The arm of a small robot hangs from this shaft and turns with it about a plumb axis, driven from above by a servo; five are needed a year. From the top face of the arm's carrier (z = 0, up), the servo's horn faces down at z = 35 mm, 20.5 mm across with eight M2 threads on a 16 mm circle; two bearings of 25 x 37 x 7 mm start at z = 7.5 and 21.5 mm, in a housing that begins at z = 6 mm with an opening of 33.5 mm, and a 25 mm shaft circlip above them bears the arm's weight. The carrier has a central socket of 24 mm, 3.4 mm deep, and on a 36 mm circle four holes for M3 screws from below, at 0, 90, 180 and 270°, and two for 3 mm dowels, at 30 and 210°. The servo peaks at 4.1 N m, and the stretched arm adds a bending moment of 3.8 N m.

Bearing seats, horn pilot and carrier spigot must share one axis, so this is a turned piece; 6061 aluminium is strong enough. A 20.5 mm bore from below lets the M2 screws reach the horn through a 3 mm roof, and their 3.8 mm heads just fit in it. The remaining tube bears 3.8 N m at 4.5 MPa. The circlip's groove thins it to 1.7 mm, but above both bearings, where the arm no longer bends it.

A rim 1.5 mm high centres the horn. Eight close 2.1 mm holes share the peak torque: 4.1 / (8 × 0.008) = 64 N a screw. Below, a 44 mm flange, 5 mm thick, clears the housing by 1 mm. A 23.7 mm spigot centres the carrier, two dowels carry 114 N each, and four M3 threads bear the arm's weight and bending moment.

Seats, groove and pilot are cut in one chucking.

The part in CadQuery (millimetres):

```python
"""Spindle."""

import cadquery as cq

HORN_FIT = {2: 2.1, 2.5: 2.6}
LEAD_IN = 0.5
PILOT_PLAY = 0.1
CROSS_SEAT = 2.98
SHAFT_PRESS = 0.005
HORN_D, HORN_T, HORN_PCD = 20.5, 2, 16
METAL_HORN_HOLES = 8  # of the servo's aluminium horn
CARRIER_T = 6
SPIGOT, SPIGOT_PLAY = (24, 3), 0.3
YAW_BEARING, BEARING_GAP = (25, 37, 7, 28.8), 7  # 6805; the arm hangs on the housing's shoulder, and the servo keeps the spindle from rising
SPINDLE_FLANGE, SPINDLE_FLANGE_T, SPINDLE_PCD, SPINDLE_STEP, SPINDLE_BORE, SPINDLE_ROOF = 44, 5, 36, 28, 20.5, 3
SPINDLE_RIM = 1.5
RIM_LEAD_IN = 0.3
CLIP_GROOVE = (23.9, 1.3)
BEARING_Z = 13.5
NECK_TOP = 43
CLIP_Z = BEARING_Z + 2 * YAW_BEARING[2] + BEARING_GAP
SPINDLE_L = NECK_TOP - HORN_T - CARRIER_T

SPINDLE_TOP, HORN_PILOT = SPINDLE_L + SPINDLE_RIM, HORN_D + PILOT_PLAY

seat, groove, r = BEARING_Z - CARRIER_T, CLIP_Z - CARRIER_T, (YAW_BEARING[0] + SHAFT_PRESS) / 2
spigot, long = SPIGOT[0] - SPIGOT_PLAY, SPIGOT[1]

spindle = (
    cq.Workplane("XZ")
    .polyline([
        (0, -long), (spigot / 2 - LEAD_IN, -long), (spigot / 2, LEAD_IN - long), (spigot / 2, 0),
        (SPINDLE_FLANGE / 2, 0), (SPINDLE_FLANGE / 2, SPINDLE_FLANGE_T), (SPINDLE_STEP / 2, SPINDLE_FLANGE_T), (SPINDLE_STEP / 2, seat), (r, seat),
        (r, groove), (CLIP_GROOVE[0] / 2, groove), (CLIP_GROOVE[0] / 2, groove + CLIP_GROOVE[1]), (r, groove + CLIP_GROOVE[1]),
        (r, SPINDLE_TOP - LEAD_IN), (r - LEAD_IN, SPINDLE_TOP), (0, SPINDLE_TOP),
    ])
    .close()
    .revolve(360, (0, 0, 0), (0, 1, 0))
)

# Horn pilot with its lead-in, and the bore from below
spindle = spindle.faces(">Z").workplane(origin=(0, 0, SPINDLE_TOP)).hole(HORN_PILOT, SPINDLE_RIM)
spindle = spindle.faces(">Z").edges(cq.selectors.RadiusNthSelector(0)).chamfer(RIM_LEAD_IN)
spindle = spindle.faces("<Z").workplane(origin=(0, 0, -long)).hole(SPINDLE_BORE, long + SPINDLE_L - SPINDLE_ROOF)

# Horn screws through the roof
spindle = (
    spindle.copyWorkplane(cq.Workplane("XY", origin=(0, 0, SPINDLE_L)))
    .polarArray(HORN_PCD / 2, 45, 360, METAL_HORN_HOLES)
    .hole(HORN_FIT[2], SPINDLE_ROOF)
)

# Dowels and screws through the flange
flange_top = cq.Workplane("XY", origin=(0, 0, SPINDLE_FLANGE_T))
spindle = (
    spindle.copyWorkplane(flange_top)
    .polarArray(SPINDLE_PCD / 2, 30, 360, 2)
    .hole(CROSS_SEAT, SPINDLE_FLANGE_T)
)
spindle = (
    spindle.copyWorkplane(flange_top)
    .polarArray(SPINDLE_PCD / 2, 0, 360, 4)
    .hole(3, SPINDLE_FLANGE_T)
)

result = spindle
```
